On each side of a walking toy a rod takes the motion of a crank pin to a rocker that swings the hind leg. The pins are 59.4 mm apart: 5 mm across at the crank, 4.6 mm at the rocker, both acetal. At the pins the rod runs between the crank disc's face, the datum, and swinging plates 2.5 mm outboard of it.

Away from the pins there is more room. Inboard, the gearbox wall is 3 mm from the datum, but bosses reach to 1.1 mm from it as far as 23 mm from the crank pin. A 7 mm screw washer sits on the rocker pin's inner end. Outboard, 5 mm is free beyond 13.6 mm from the crank pin, up to the rocker. The axis of a fixed post, 5.8 mm across, comes within 8 mm of the crank pin's axis. A forced foot loads the rod with 85 N, push or pull, at 60 strokes a minute. 200,000 a year.

Push is the problem, not pull. The gap allows a bar 2.1 mm thick with 0.2 mm of air on each face. At 7.4 mm width such a bar in ABS buckles at π² × 2200 × 5.7 / 59.4² = 35 N, less than half the load.

So the bar gets a rib on each face, 1.6 mm wide, wherever there is room. The inner one is 2.6 mm high and runs from 24 to 55 mm from the crank pin, past the bosses and short of the washer. The outer one is 2 mm high and runs from 14.2 to 52 mm. I estimate that the rod now holds 120 N, to be tested.

The eyes are 9.4 mm across and pass the fixed post with 0.4 mm to spare. The section beside the crank pin then carries 85 / (4.2 × 2.1) = 10 MPa.

The bores have 0.2 mm of play. ABS is cheap, stiff enough with its ribs, and runs on pins of another plastic. A two-part mould forms one rib on each side.

The part in build123d (millimetres):

```python
"""Link. The crank pin's axis is at X = Y = 0, the rocker pin's on +X.

Z = 0 is the bar's inboard face, 0.2 mm outboard of the datum (the crank disc's face); Z runs outboard.
"""

import math
from build123d import *

DRAFT = 0.7
PLAY = 0.2  # on the diameter of running fits
LINK_LENGTH, LINK_WIDTH, LINK_EYE = 59.4, 7.4, 9.4
LINK_RIB, LINK_RIBS = 1.6, ((24, 55, 2.6), (14.2, 52, 2))  # inner and outer: from, to, height; it buckles at 120 N
CRANK_PIN = 5
ROCKER_PIN = 4.6
LINK = 2.1
UP = (Align.CENTER, Align.CENTER, Align.MIN)


def posts(spots, d, start, end, mode=Mode.ADD, draft=DRAFT):
    """Round bosses or holes along Z, d across at start and wider toward end."""
    radii = d / 2, d / 2 + abs(end - start) * math.tan(math.radians(draft))
    with Locations(*[(x, h, min(start, end)) for x, h, *_ in spots]):
        if draft:
            Cone(*radii[:: 1 if end > start else -1], abs(end - start), align=UP, mode=mode)
        else:
            Cylinder(d / 2, abs(end - start), align=UP, mode=mode)


def lead_in(spots, d, at, way, size=0.3):
    """Chamfers the mouths of holes that run from Z = at in this way."""
    posts(spots, d, at + way * size, at, Mode.SUBTRACT, 45)


ORIGIN = [(0, 0)]

with BuildPart() as link:
    with BuildSketch() as bar:
        with Locations((LINK_LENGTH / 2, 0)):
            Rectangle(LINK_LENGTH, LINK_WIDTH)
        with Locations((0, 0), (LINK_LENGTH, 0)):
            Circle(LINK_EYE / 2)
        fillet([v for v in bar.vertices() if abs(v.Y) > 2], 3)
        Circle((CRANK_PIN + PLAY) / 2, mode=Mode.SUBTRACT)
        with Locations((LINK_LENGTH, 0)):
            Circle((ROCKER_PIN + PLAY) / 2, mode=Mode.SUBTRACT)
    extrude(amount=LINK)
    lead_in(ORIGIN, CRANK_PIN + PLAY, 0, 1)
    for face, way, (start, end, height) in zip((0, LINK), (-1, 1), LINK_RIBS):  # ribs against buckling
        with BuildSketch(Plane.XY.offset(face)):
            with Locations(((start + end) / 2, 0)):
                SlotOverall(end - start, LINK_RIB)
        extrude(amount=way * height, taper=1)

result = link.part
```
